A rail carriage has a welded box girder across it. A vertical king pin stands in the girder, and an upper frame turns on the pin. The girder's top plate, 20 thick, is too thin to hold the pin alone.

Requirements for the reinforcement on top of it:

- The top plate is 370 wide. Slide pads stand on it from 1770 outward on both sides of the pin.
- The pin is 120 in diameter and 10 off the girder's centre line, toward the chamber. Its shoulder of 150 comes down on this part, and is turned to suit its height.
- The pin takes up to 126 kN sideways, 185 above the top plate. Its foot is held in the girder's bottom plate, 460 below the top plate's upper face.
- It also stiffens the top plate along the free length between the pads.
- The frame above leaves 140 of height.
- Indoors, painted steelwork; one a year.

The pin is a lever held at its foot. With 126 kN acting 185 above the top plate and the foot 460 below it, the upper support takes about 126 x 645 / 475 = 171 kN. On 30 plate alone that is 171 000 / (120 x 30) = 48 MPa of bearing pressure, which S355 carries easily even if the girder's own plate takes nothing.

Since the top plate is to be stiffened as well, I run the doubler nearly from pad to pad: 3500 long, ending 20 short of each. At 330 wide it leaves 20 of the girder's plate free along both edges, where a fillet weld can be laid from above.

The outline is cut by plasma. The hole is cut 10 small and then bored to 120.4, because a cut edge is too rough and tapered to locate the pin. The 0.4 of play is closed by the weld.

The part in OpenSCAD (millimetres):

```openscad
// Girder doubler. It lies on the girder's top plate at z = 0. The pin stands at x = 0;
// y runs toward the chamber, and its zero lies 1305 beyond the pin.

$fn = 96;

FIT = 0.4;  // play of slots and holes that are welded up
GAUGE_X = 2380;
TRUCK_W = 400;
GIRDER_Y = [-1500, -1130];
PAD_L = 810;
PAD_X = GAUGE_X + TRUCK_W / 2 - PAD_L / 2;
KING_Y = -1305;
KING_D = 120;

half = PAD_X - PAD_L / 2 - 20;
t = 30;
eps = 0.1;

module girder_doubler() {
    difference() {
        translate([-half, GIRDER_Y[0] + 20, 0])
            cube([2 * half, GIRDER_Y[1] - GIRDER_Y[0] - 40, t]);
        translate([0, KING_Y, -eps])
            cylinder(d = KING_D + FIT, h = t + 2 * eps);
    }
}

girder_doubler();
```
